Kits of toy robot parts are sold online in a carton, and the tray is its open box. It holds a foam insert 179.6 mm wide, 181.6 mm long and 61.8 mm high, standing on the tray's floor. A separate lid of 1 mm card, 179 mm wide, is glued to the outside of one end wall, closes over the insert and tucks in behind the opposite end wall. The closed carton may measure at most 220 × 210 × 75 mm and weighs about 450 g. It travels in a plain mailer and should survive a 1 m drop, corners included. Trays should arrive flat and be set up by hand, 10,000 a year.

Card cut on a steel-rule die costs little to tool and ships flat. One blank of 1 mm card makes the whole tray.

Corners take the worst of a drop, so they get the most card. Each end wall has ears 40 mm long that fold in along the sides. The side walls then roll over the ears and down toward the floor, which puts three layers at every corner. Their free edges end 0.5 mm above the floor; if they were plain, nothing would lock them there, and the walls could spring up again and let the ears go. So each free edge has two tabs, 20 mm wide and 1.5 mm long (0.5 mm for the gap and 1 mm for the floor), and the floor has four slots under them. The slots are 1.2 mm wide, so that the 1 mm card goes in by hand, and 19.5 mm long, so that their ends grip the tabs. The tray then locks without glue.

The rolled walls are 6 mm wide and leave 180 mm between them, 0.4 mm more than the insert. The lid drops between them with 0.5 mm a side, so its edges are protected. One end wall is set 1 mm further in, to leave room for the lid's glued flap.

Outside, the carton measures 192 × 186 × 64 mm, within the limit. Only a drop test can prove the corners.

The model, in build123d:

```python
"""Carton tray. The side walls roll over the ears of the end walls and lock them, with tabs that grip in slots in the floor."""

from build123d import *

CARTON_W = 192
CARTON_H = 186
CARTON_D = 64
ROLL_W = 6
CARD_T = 1
FOLD_R = 1
CARD_PLAY = 0.5
EAR_L = 40
TAB_W = 20
SLOT_L = 19.5  # shorter than a tab is wide, so that its ends grip
SLOT_W = 1.2
FOLD = CARD_T + FOLD_R


def level(z):
    return Plane.XY.offset(z)


def folded(plane, *corners):
    """Section of card along a line of square folds."""
    with BuildSketch(plane) as section:
        with BuildLine() as line:
            FilletPolyline(*corners, radius=FOLD_R + CARD_T / 2)
        trace(line.line, CARD_T)
    return section.sketch


TRAY_X, ROLL_X = (CARTON_W - CARD_T) / 2, CARTON_W / 2 - ROLL_W + CARD_T / 2  # middles of the outer and the inner side wall
TRAY_TOP, TRAY_FOOT = CARTON_H / 2 - 1.5 * CARD_T, -(CARTON_H - CARD_T) / 2  # middles of the end walls
EAR_X, END_WALL_Z = TRAY_X - CARD_T - CARD_PLAY, CARTON_D - FOLD - CARD_PLAY
INNER_WALL_Z, EAR_Z = CARD_T + CARD_PLAY, FOLD + CARD_T

middle, front, bend = CARD_T / 2, CARTON_D - CARD_T / 2, FOLD - CARD_T / 2
with BuildPart() as tray:
    sides = folded(Plane.XZ, (-ROLL_X, INNER_WALL_Z), (-ROLL_X, front), (-TRAY_X, front), (-TRAY_X, middle),
                   (TRAY_X, middle), (TRAY_X, front), (ROLL_X, front), (ROLL_X, INNER_WALL_Z))
    extrude(sides, CARTON_H / 2, both=True)
    for y, way in ((TRAY_TOP, 1), (TRAY_FOOT, -1)):
        beyond = (Align.CENTER, Align.MIN if way > 0 else Align.MAX, Align.MIN)
        with Locations((0, y - way * bend, 0)):  # corner reliefs
            Box(CARTON_W, CARTON_H, EAR_Z, align=beyond, mode=Mode.SUBTRACT)
            Box(2 * (ROLL_X + CARD_T), CARTON_H, CARTON_D - FOLD, align=beyond, mode=Mode.SUBTRACT)
        wall = folded(Plane.YZ, (y - way * 2 * FOLD, middle), (y, middle), (y, END_WALL_Z))
        extrude(wall, EAR_X - bend, both=True)
        ears = folded(level(EAR_Z), (-EAR_X, y - way * EAR_L), (-EAR_X, y), (EAR_X, y), (EAR_X, y - way * EAR_L))
        extrude(ears, END_WALL_Z - EAR_Z, dir=(0, 0, 1))
    with GridLocations(2 * ROLL_X, CARTON_H / 2, 2, 2):  # slots in the floor, and the side walls' tabs in them
        Box(SLOT_W, SLOT_L, CARD_T, align=(Align.CENTER, Align.CENTER, Align.MIN), mode=Mode.SUBTRACT)
        Box(CARD_T, TAB_W, INNER_WALL_Z, align=(Align.CENTER, Align.CENTER, Align.MIN))

result = tray.part
```
